A grating set to 600 nm also passes 300 nm. A fluorescence spectrophotometer therefore puts one of three long-pass glasses, or none, into the measured light. This part carries the glasses and is turned by a stepper motor.

- Glasses: round, 22 mm diameter, 2 mm thick, bonded on the side away from the motor.
- Light path: parallel to the motor's axis, 32 mm from it. A fixed tube of 18 mm bore ends 2 mm from the carrier's motor side, and the carrier may not narrow its light.
- The motor makes 1.8° full steps. It rests without current during a scan, so each place must fall on a full step.
- Hub, on the motor side: flange 22 mm, two M2 threads 17 mm apart, 5 mm shaft passing through.
- Surroundings: a drum of 90 mm bore. On the glass side the next wall is 11 mm from the carrier's motor-side face.
- No bright surfaces near the light.
- Quantity: 300 a year.

Three glasses and an open place make four stations. At 90° apart they lie 50 full steps from each other, so the motor's own detent holds each one without current.

The wheel is a flat disc, laser cut from 2 mm 5052 sheet and anodised black. Each station has a 19 mm hole on a 32 mm radius. That is wider than the tube's 18 mm bore, and it leaves a 1.5 mm ledge under the edge of the 22 mm glass for the adhesive.

The disc is 87 mm across. The glasses reach a radius of 32 + 11 = 43 mm, so they stay 0.5 mm inside its rim, and the rim clears the 90 mm drum by 1.5 mm. The narrowest metal is the 2 mm between hole and rim, which carries almost no load.

At the centre, a 5.3 mm hole clears the shaft and two 2.4 mm holes take the M2 screws into the hub. The glasses begin 21 mm from the axis, well outside the screw heads.

CAD program (build123d, mm):

```python
"""Filter wheel."""

from build123d import *

DOWN = Rot(180, 0, 0)
CUT, BOTH = Mode.SUBTRACT, (-1, 1)


def spots(way, points):
    return [Pos(*p) * way for p in points]


SHEET = 2
HUB_SCREWS = spots(DOWN, [(s * 8.5, 0, 0) for s in BOTH])
FILTER_R = 32
FILTER_WHEEL_R = 43.5


def hub_holes(bore=5.3):
    Circle(bore / 2, mode=CUT)
    with Locations(*(p.position for p in HUB_SCREWS)):
        Circle(1.2, mode=CUT)


with BuildPart() as wheel:
    with BuildSketch():
        Circle(FILTER_WHEEL_R)
        with PolarLocations(FILTER_R, 4):
            Circle(9.5, mode=CUT)
        hub_holes()
    extrude(amount=-SHEET)

result = wheel.part
```
